This gear turns a toy motor's drive through a right angle and passes it on, slowed 3 to 1. Datum: the point where its fixed 2 mm steel pin crosses the motor's axis; x runs along the pin.
- Motor pinion: acetal, 10 teeth, module 0.5, tip radius 3.14, lying 5.9 to 11.2 mm from the pin's axis.
- Next wheel: acetal, 30 teeth, module 0.5, profile shift -0.2, from x -1.5 to 1.5. Its own 2 mm pin is parallel, 10.1 mm away. It must be driven by a 10-tooth pinion.
- Housing faces at x -4.85 and 2.2.
- Motor: 7,200 rpm, 0.8 mN m running, 2.7 mN m stalled.
- Greased, closed housing; quiet enough for a toy.
- 100,000 a year.

Both meshes fit on one moulding: a 30-tooth crown wheel facing the motor pinion, with a 10-tooth pinion rising from its middle. Every feature opens along the axis, so the mould needs no slides. Nylon runs against acetal on both sides, a pair that wears less than either on itself.

The wheel is 17.4 mm across. Its 8.7 mm radius passes the next gear's pin, whose near side is 9.1 mm away. The 1.5 mm disc ends at x -3.3, 0.16 mm short of the motor pinion's tips at -3.14.

Crown teeth run from radius 7.2 to 8.6 mm and stand 1.05 mm high. At stall they carry 2.7 × 3 / 7.9 = 1.0 N. Taking the narrowest root, 0.84 mm, over the whole 1.4 mm width gives about 6.5 MPa.

The 2.15 mm bore runs on the pin, and the 6.9 mm length leaves 0.15 mm of end play. Of that, 0.1 mm is toward the motor pinion, which keeps the disc at least 0.06 mm clear of its tips. This is why the gear's own pinion runs on to x 2.1: if it ended at 2.0, the disc could drift 0.04 mm into those tips, and only the thrust of the loaded teeth would hold it off.

The model, in CadQuery:

```python
"""Crown gear. Z runs along the pin, as the brief's x does; the brief's datum lies at Z -2.5."""

import math
import cadquery as cq

MODULE, SHIFT, CENTRE_PLAY = 0.5, 0.2, 0.1
PINION_TEETH = 10
WHEEL_TEETH = 30
GEAR_BORE = 2.15
CROWN_X = (-7.3, -0.4)  # from end to end; the pinion's end stops the disc 0.06 short of the motor pinion's tips
CROWN_DISC, CROWN_TOOTH = 1.5, 1.05
CROWN_FLANKS = [(7.2, 0.42, 0.22), (8.6, 0.7, 0.15)]  # radius, half width at the root and at the tip


def teeth(sketch, count, shift):
    """Involute teeth of 20 degrees, with a tooth on X. The tips are lengthened to make up for the play between the centres."""
    angle, pitch = math.radians(20), MODULE * count / 2
    base, tip, root = pitch * math.cos(angle), pitch + MODULE * (1 + shift) + CENTRE_PLAY * 0.4, pitch - MODULE * (1.25 - shift)
    middle = (base + tip) / 2

    def involute(a):
        return math.tan(a) - a

    def half(r):
        return (math.pi / 2 + 2 * shift * math.tan(angle)) / count + involute(angle) - involute(math.acos(min(base / r, 1)))

    def spot(r, way, k):
        a = 2 * math.pi * k / count + way * half(r)
        return r * math.cos(a), r * math.sin(a)

    for k in range(count):
        foot = spot(root, -1, k)
        sketch = sketch.lineTo(*foot) if k else sketch.moveTo(*foot)
        sketch = (
            sketch.lineTo(*spot(base, -1, k))
            .threePointArc(spot(middle, -1, k), spot(tip, -1, k))
            .lineTo(*spot(tip, 1, k))
            .threePointArc(spot(middle, 1, k), spot(base, 1, k))
            .lineTo(*spot(root, 1, k))
        )
    return sketch.close()


face = CROWN_X[0] + CROWN_DISC


def section(radius, root, tip):
    """Outline of a crown tooth at a radius."""
    points = [(-root, face), (root, face), (tip, face + CROWN_TOOTH), (-tip, face + CROWN_TOOTH)]
    return cq.Workplane("YZ", origin=(radius, 0, 0)).polyline(points).close().val()


tooth = cq.Solid.makeLoft([section(*flank) for flank in CROWN_FLANKS])
crown = (
    cq.Workplane("XY")
    .polarArray(0, 180 / WHEEL_TEETH, 360, WHEEL_TEETH)
    .eachpoint(lambda place: tooth.moved(place))
)
pinion = teeth(cq.Workplane("XY", origin=(0, 0, face)), PINION_TEETH, SHIFT).extrude(CROWN_X[1] - face)

result = (
    cq.Workplane("XY", origin=(0, 0, CROWN_X[0]))
    .circle(CROWN_FLANKS[1][0] + 0.1)
    .extrude(CROWN_DISC)
    .union(crown)
    .union(pinion)
    .faces(">Z")
    .workplane(origin=(0, 0, 0))
    .hole(GEAR_BORE)
)
```
